Each saw of a double-end tenoning machine has its blade directly on the motor's arbor. This part backs the blade and drives it. Distances are from the arbor's shoulder, on which the part rests.

- The arbor is 30 mm in diameter. Its key is 8 mm wide, stands 3 mm proud and ends at 17 mm.
- The blade's near face must lie at 20 mm. Blades are 255 or 305 mm in diameter and 2.2 mm thick, with a 30 mm bore and two 10.2 mm pin holes on a 60 mm circle.
- An outer flange, 90 mm in diameter, presses the blade on from the other side, drawn by the arbor's nut. It bears only outside 76 mm and has pockets for drive pins.
- 2840 rpm. The motor gives 7.4 N·m, and up to 2.2 times that for a moment, 16.3 N·m. A brake stops the blade.
- Owners change blades themselves, in a dusty shop.
- 240 a year.

A blade runs true only if the face behind it is square to the bore and parallel to the flange's back, which the nut presses onto the arbor's shoulder. Rim and bore are therefore turned in one set-up, from C45. The back is then faced with the rim against a trued stop, parallel within 0.01 mm across the shoulder's 40 mm; that is 0.01 x 305 / 40 = 0.08 mm across the larger blade. The keyway is broached afterwards.

The flange is 20 mm thick, which places the blade. Its face is relieved by 1 mm inside 76 mm, so only the outer rim bears, opposite the rim of the outer flange. A flat face could rock on a chip near the bore. The back tapers to 76 mm at the shoulder.

Two 10 mm pins on the 60 mm circle drive the blade even if the nut is slack. At 16.3 N·m each takes 16.3 / (2 x 0.03) = 270 N. Their reamed holes are 12 mm deep and blind, so with the outer flange's pockets the pins are shut in.

The keyway, 8 mm wide and 3.3 mm deep, runs right through. The key carries 16.3 / 0.015 = 1.1 kN on 17 x 3 mm, about 21 MPa.

The part in FreeCAD (millimetres):

```python
"""Inner flange."""

import math

import FreeCAD as App
import Part
from FreeCAD import Vector

DRILL_POINT = 140
ARBOR_D = 30
FLANGE_D = 90
INNER_FLANGE_T = 20
FLANGE_BACK_D, FLANGE_RIM, FLANGE_RELIEF = 76, 7, 1
DRIVE_PIN_D = 10
DRIVE_PIN_SEAT = 12
DRIVE_PIN_CIRCLE = 60
KEY_W = 8
KEYWAY_DEPTH = 3.3
Z = Vector(0, 0, 1)


def turned(points):
    """A profile of (diameter, z) points revolved about z."""
    corners = [Vector(d / 2, 0, z) for d, z in points]
    profile = Part.Face(Part.makePolygon(corners + corners[:1]))
    return profile.revolve(Vector(0, 0, 0), Z, 360)


# Diameter, full depth and length of point of the drill that starts the hole.
d = DRIVE_PIN_D - 0.2
depth = DRIVE_PIN_SEAT + 2
point = d / 2 / math.tan(math.radians(DRILL_POINT / 2))
hole = turned([(0, 0), (DRIVE_PIN_D, 0), (DRIVE_PIN_D, DRIVE_PIN_SEAT),
               (d, DRIVE_PIN_SEAT), (d, depth), (0, depth + point)])

# Relieved, so that only the rim bears on the blade. The blind holes of both flanges shut the drive pins in.
thick = INNER_FLANGE_T
floor, relief = thick - FLANGE_RELIEF, FLANGE_D - 2 * FLANGE_RIM
outside = [(FLANGE_BACK_D, 0), (FLANGE_D, thick - 7), (FLANGE_D, thick - 0.5), (FLANGE_D - 1, thick)]
inside = [(ARBOR_D + 1, 0), (ARBOR_D, 0.5), (ARBOR_D, floor), (relief - 2 * FLANGE_RELIEF, floor), (relief, thick)]
ring = turned(outside + inside[::-1])

# holes of the drive pins
down = App.Rotation(Vector(1, 0, 0), 180)
for x in (-DRIVE_PIN_CIRCLE / 2, DRIVE_PIN_CIRCLE / 2):
    ring = ring.cut(hole.transformed(App.Placement(Vector(x, 0, floor), down).toMatrix()))

# keyway
ring = ring.cut(Part.makeBox(KEY_W, ARBOR_D / 2 + KEYWAY_DEPTH, thick, Vector(-KEY_W / 2, 0, 0)))

result = ring
Part.show(result)
```
